One hand shuts an oven door with this lever. It turns on the door's edge, hooks a fixed pin and draws the door against springs.

Positions are from the pivot, lever shut.

- Pivot: 8 mm shoulder screw. Its 10 mm length also holds two 1.6 mm washers and a 0.5 mm wave washer.
- Fixed pin: 8 mm diameter, 23 mm toward the oven.
- Travel: 85°, ended both ways by a 5 mm pin on the door, 12.6 mm outward and 18 mm down.
- Draw: at least 4 mm. The springs' 200 N must not reopen it.
- Grip: a slotted rod, 52 mm outward, from 36 to 131 mm down, with M4 screws 49 and 74 mm down. Slot width 6.1 mm.
- Hand force: 50 N at most.
- The oven's front lies 39 mm from the pivot.
- Used daily, indoors; 600 a year.

Hook, hub and arm lie in one plane, so the lever is a flat plate. I laser cut it from 6 mm stainless 304, which fits the grip's slot and the shoulder screw. The cam and stop slot are then milled, because pins run on them.

The ramp draws the door in by 4.2 mm over 64°, a slope of at most 8°. With friction of 0.2 the hand needs 200 × (0.14 + 0.2) × 27 / 98 = 19 N, plus pivot friction. The pin then rests on a 27 mm radius true to the pivot, where the springs have no leverage.

The hook, 10 mm deep behind the pin, sees about 200 × 31 / 100 = 62 MPa with the load at its tip. Its outer radius of 37 mm clears the oven's front by 2 mm.

The 14 mm wide arm sees at most 50 × 141 / 196 = 36 MPa, with the hand at the grip's end. A curved slot, 6 mm wide at 22 mm radius, stops on the pin both ways.

The part in OpenSCAD (millimetres):

```openscad
// Latch lever.

$fn = 144;

LATCH_REACH = 23;
LATCH_SWING = 85;
PIVOT_D = 8;
LEVER_T = 6;
LEVER_HUB_R = 18;
LEVER_CLIP_R = 37;
LEVER_ARM = 14;
LEVER_KNEE = [52, -20];
LEVER_END = -78;
// angles about the pivot, and how far the ramp draws the door
CAM_NOSE = 110;
CAM_DWELL = 174;
CAM_END = 186;
CLIP_HEEL = 216;
CAM_RISE = 4.2;
STOP_R = 22;
STOP_ANGLE = 305;
STOP_SLOT = 6;
STOP_WEB = 5;
STOP_ARC = [STOP_ANGLE - LATCH_SWING + 1.2, STOP_ANGLE - 1.2];  // shorter than the swing, as the slot is wider than its pin
GRIP_SCREWS = [-49, -74];
KEEPER_PIN = 8;
CAM_R = LATCH_REACH + KEEPER_PIN / 2;

TIP_FILLET = 2;
HEEL_FILLET = 8;
CORNER_FILLET = 6;
eps = 0.01;

web = STOP_R + STOP_SLOT / 2 + STOP_WEB;  // from the clip's heel to the arm, round the stop slot
heel = CLIP_HEEL + acos(web / LEVER_CLIP_R);
arm = atan2(LEVER_KNEE.y, LEVER_KNEE.x) + 360;

function polar(r, angle) = r * [cos(angle), sin(angle)];

function arc(r, from, to, centre = [0, 0]) =
    let (n = ceil(abs(to - from) * $fn / 360))
    [for (i = [0 : n]) centre + polar(r, from + (to - from) * i / n)];

// direction of v, from 0 to 360
function heading(v) = (atan2(v.y, v.x) + 360) % 360;

// centre of the circle through three points
function circle_centre(a, b, c) =
    let (u = b - a, v = c - b, h = (b * b - a * a) / 2, k = (c * c - b * b) / 2)
    [h * v.y - k * u.y, k * u.x - h * v.x] / (u.x * v.y - u.y * v.x);

function arc_through(a, b, c) =
    let (m = circle_centre(a, b, c))
    arc(norm(a - m), heading(a - m), heading(c - m), m);

// The ramp draws the door home, at 6 to 8 degrees, which the springs
// can't drive back; the fixed pin then rests on a flank that runs true with the pivot.
function lever_cam() = concat(
    arc((CAM_R - LEVER_HUB_R) / 2, CAM_END - 180, CAM_END - 360, polar((CAM_R + LEVER_HUB_R) / 2, CAM_END)),
    arc(CAM_R, CAM_END, CAM_DWELL),
    arc_through(
        polar(CAM_R, CAM_DWELL),
        polar(CAM_R + CAM_RISE / 2, (CAM_DWELL + CAM_NOSE) / 2),
        polar(CAM_R + CAM_RISE, CAM_NOSE)
    )
);

module lever_clip() {
    // the heel's fillet touches the clip's rim at this angle
    rim_end = heel - acos((web - HEEL_FILLET) / (LEVER_CLIP_R - HEEL_FILLET));
    polygon(concat(
        [[0, 0]],
        lever_cam(),
        arc(LEVER_CLIP_R, CAM_NOSE, rim_end),
        arc(HEEL_FILLET, rim_end, heel, polar(LEVER_CLIP_R - HEEL_FILLET, rim_end)),
        [polar(web, heel)]
    ));
}

module bar(from, to) {
    hull()
        for (p = [from, to])
            translate(p) circle(d = LEVER_ARM);
}

module lever_arm() {
    offset(r = -CORNER_FILLET) offset(delta = CORNER_FILLET) {
        circle(LEVER_HUB_R);
        polygon(concat([[0, 0]], arc(web, CLIP_HEEL, arm)));
        bar([0, 0], LEVER_KNEE);
        bar(LEVER_KNEE, [LEVER_KNEE.x, LEVER_END]);
    }
}

module lever_outline() {
    offset(r = TIP_FILLET) offset(r = -TIP_FILLET) {
        lever_clip();
        lever_arm();
    }
}

module stop_slot() {
    r = STOP_SLOT / 2;
    a = STOP_ARC[0];
    b = STOP_ARC[1];
    polygon(concat(
        arc(STOP_R + r, a, b),
        arc(r, b, b + 180, polar(STOP_R, b)),
        arc(STOP_R - r, b, a),
        arc(r, a + 180, a + 360, polar(STOP_R, a))
    ));
}

difference() {
    linear_extrude(LEVER_T) lever_outline();
    translate([0, 0, -eps]) linear_extrude(LEVER_T + 2 * eps) {
        stop_slot();
        circle(d = PIVOT_D);  // reamed H7
        for (v = GRIP_SCREWS)
            translate([LEVER_KNEE.x, v]) circle(d = 4);  // tapped M4
    }
}
```
